- Catches drips under a freezer's valves and bearing housing, and leads them to a hose.
- Datum: the centre of a 24 mm drain hole in the level shelf below; x runs to the back, y to the left seen from the front.
- Drip points (x, y) in mm: (112, -60), (70, -60), (0, -38), (62, 20), (-60, 130), (-72, -10), (88, 70), (85, -15), (5, 142) and (144, 70).
- Drain spigot: neck of 15.9 mm, at the datum.
- Room on the shelf: x from -86 to 206, y from -108 to 177. From x = 121 on, the limit at y = 177 is a motor's feet, which slide in to y = 145 while its belt is put on.
- Liquids: condensation, milk mix, mild sanitiser.
- No load but its contents. It must lift out once the hose is off.
- Yearly need: 200.

Every drip point has to fall well inside the rim, so the tray nearly fills the room: 286 x 250 mm, from -83 to 203 in x and -97 to 153 in y. The nearest point is still 11 mm from an edge. The motor's feet, slid in for a belt, would reach 8 mm past the tray's edge at y = 153. So the tray has to be lifted out before a belt is put on, and goes back once the belt is tensioned.

Milk and sanitiser call for 304. With no load, 1 mm sheet is enough, laser-cut and folded up 20 mm on all four sides. The folds stiffen the floor. The corners meet with a 0.5 mm gap, over a relief of 2 mm at the floor. Both are closed by TIG so that the tray holds liquid.

The drain is a 16.1 mm hole, into which the spigot is welded. The spigot drops through the shelf's larger hole and so locates the tray, which needs no screws. The floor is flat, so a thin film stays behind and must be wiped out.

CAD program (build123d, mm):

```python
"""Rear tray. The origin is the middle of the floor's underside; the brief's datum, the drain, lies at (-60, -28) from it."""

from build123d import *

X = Vector(1, 0, 0)
Z = Vector(0, 0, 1)
CUT = Mode.SUBTRACT


def pair(v, about=0):
    return about - v, about + v


def square(a, b, z=0):
    return [Vector(x, y, z) for x in pair(a / 2) for y in pair(b / 2)]


REAR_TRAY_SIZE = (286, 250, 20)
REAR_DRAIN = Vector(-60, -28, 0)


def at(point, way=Z, spin=0):
    """A place whose z points along way. For a level way its y points up."""
    way = Vector(way)
    return Plane(point, x_dir=X if abs(way.Z) > 0.99 else Z.cross(way), z_dir=way).location * Rot(0, 0, spin)


def bosses(points, way, d, length, mode=Mode.ADD):
    with Locations(*[at(p, way) for p in points]):
        Cylinder(d / 2, length, align=(Align.CENTER, Align.CENTER, Align.MIN), mode=mode)


def holes(points, way, d, depth):
    bosses(points, way, d, depth, CUT)


def outline(plane, corners, r=0):
    with BuildSketch(plane) as sketch:
        with BuildLine():
            Polyline(*corners, close=True)
        make_face()
        if r:
            fillet(sketch.vertices(), r)
    return sketch.sketch


def strip(plane, corners, t, r=None):
    """The section of folded sheet: one face runs through the corners, the metal lies to its left, r is the inside radius."""
    near = [Vector(*c) for c in corners]
    left = [Z.cross((b - a).normalized()) for a, b in zip(near, near[1:])]
    far = [p + (m + n) * (t / (1 + m.dot(n))) for p, m, n in zip(near, [left[0], *left], [*left, left[-1]])]
    with BuildSketch(plane) as sketch:
        with BuildLine():
            Polyline(*near, *far[::-1], close=True)
        make_face()
        for k in range(1, len(near) - 1):
            inside, outside = (far[k], near[k]) if left[k - 1].cross(left[k]).Z > 0 else (near[k], far[k])
            for corner, radius in ((inside, r or t), (outside, (r or t) + t)):
                fillet(sketch.vertices().sort_by_distance(corner)[0], radius)
    return sketch.sketch


def pan(plane, length, width, high, t, sides=None):
    """A sheet with four flanges along the plane's normal; the corners close to 0.5 over a relief. The two along its length may have a height of their own.
    It gives the places of the four reliefs."""
    for along, span, run, ear, h in ((plane.x_dir, length, width, width / 2, high), (plane.y_dir, width, length, length / 2 - t - 0.5, sides or high)):
        across = Plane(plane.origin, x_dir=along, z_dir=along.cross(plane.z_dir))
        extrude(strip(across, [(-span / 2, h), (-span / 2, 0), (span / 2, 0), (span / 2, h)], t), run / 2 - 2 * t, both=True)
        for a, b in ((-span / 2, t - span / 2), (span / 2 - t, span / 2)):
            extrude(outline(across, [(a, 2 * t), (b, 2 * t), (b, h), (a, h)]), ear, both=True)
    return [plane.from_local_coords(p) for p in square(length - 2 * t, width - 2 * t, t)]


with BuildPart() as part:
    pan(Plane.XY, *REAR_TRAY_SIZE, 1)
    holes([REAR_DRAIN], Z, 16.1, 1)

result = part.part
```
